Forty of these sheets, stacked 20 mm long, form the twelve inner teeth of a brushless motor's stator, so 40,000 are needed a year. Inside them turns a ten-pole magnet rotor 35.3 mm across, at up to 6,000 rpm, giving 1.5 Nm at peak. Wound bobbins with a window 4.22 mm wide slide onto the teeth from outside and stop at a radius of 19.2 mm. A separate outer ring then closes the magnetic path: it has twelve notches, 4.2 mm wide and 30° apart, whose ends lie on a 54.8 mm circle, and it must hold the teeth without play. The finished stator is dipped in varnish and may run at about 115 °C.

The field alternates at 6,000 / 60 × 5 = 500 Hz, so the teeth are thin electrical steel: M400-50A, 0.5 mm thick, with a bonding varnish that turns forty sheets into a solid stack. At 40,000 a year a progressive die pays for itself.

Each tooth is 4.2 mm wide with parallel sides, so a finished bobbin slides on from outside. From a radius of 19.2 mm inward it flares into a shoe that gathers flux from the rotor.

Neighbouring shoes are joined by bridges 0.5 mm thick. They leak some flux, but they make the twelve teeth one star that is pressed in at once and keeps its bore round. That bore is 36 mm, for a gap of 0.35 to the rotor. The outside is 54.83 mm, which gives 0.03 of press in the ring's notches. Slot corners have R0.2.

The model, in build123d:

```python
"""Tooth lamination."""

from build123d import *

def evenly(count, first=0.0):
    return [first + 360 * k / count for k in range(count)]


PRESS = 0.03
STATOR_D = 60
STATOR_BORE = 36
SHEET_T = 0.5
SLOTS = 12
TOOTH_W = 4.2
BRIDGE_W = 2
BRIDGE_T = 0.5
SHOE_ROOT = 19.2
STAR_D = 54.8
SLOT_CORNER = 0.2
TOOTH_ANGLES, HALF_SLOT = evenly(SLOTS), 180 / SLOTS


def star_sketch(outside):
    """The stator's twelve teeth, joined by a thin bridge across each slot."""
    side = [Vector(STATOR_D / 2, TOOTH_W / 2), Vector(SHOE_ROOT, TOOTH_W / 2), Vector(STATOR_BORE / 2 + BRIDGE_T, -BRIDGE_W / 2).rotate(Axis.Z, HALF_SLOT)]
    tooth = [Vector(p.X, -p.Y) for p in reversed(side)] + side
    with BuildSketch() as sketch:
        Polygon(*[tuple(p.rotate(Axis.Z, a))[:2] for a in TOOTH_ANGLES for p in tooth], align=None)
        Circle(outside / 2, mode=Mode.INTERSECT)
        fillet(sketch.vertices(), SLOT_CORNER)
    return sketch.sketch


with BuildPart() as part:
    with BuildSketch():
        add(star_sketch(STAR_D + PRESS))
        Circle(STATOR_BORE / 2, mode=Mode.SUBTRACT)
    extrude(amount=SHEET_T)

result = part.part
```
